We want a blank label on one flank of a micro servo, for resellers to mark. The flank is 19.8 mm long, with corners rounded by 0.4. Heights are from the servo's bottom: a seam between two case pieces crosses the flank at 5.9, and the mounting flange juts out at 13.1. From the seam, both case faces lean inward by 0.6°.

The body is 8.2 wide and drops into a frame cut-out of 8.6, label included. The case is PA6, handled with slightly greasy fingers and used from −10 to 50 °C. 200,000 a year.

Self-adhesive PET film is thin, tough and unharmed by a little grease. It is cut from the roll on a steel-rule die, the cheapest way to make a plain rectangle in this number.

Thickness matters most, since the frame leaves only 0.2 beside the body. At 0.08 the film keeps 0.12 of that free.

It is 15.8 long, which leaves 2.0 to each end of the flank and keeps its edges off the rounded corners. Its height of 9.2 runs from 3.7 to 12.9. The top edge stops 0.2 below the flange, and the bottom edge reaches 2.2 past the seam. The film is supple enough to follow the slight bend there, so it sticks to both case pieces. The price is that the label has to come off before the case is opened.

The model, in build123d:

```python
"""Label, drawn flat: X along the flank, Y up it, Z outward. The origin is the middle of the glued face, 8.3 above the servo's bottom."""

from build123d import *

LABEL_LONG, LABEL_FROM, LABEL_TO, LABEL_THICK = 15.8, 3.7, 12.9, 0.08
BASE = (Align.CENTER, Align.CENTER, Align.MIN)

with BuildPart() as label:
    Box(LABEL_LONG, LABEL_TO - LABEL_FROM, LABEL_THICK, align=BASE)

result = label.part
```
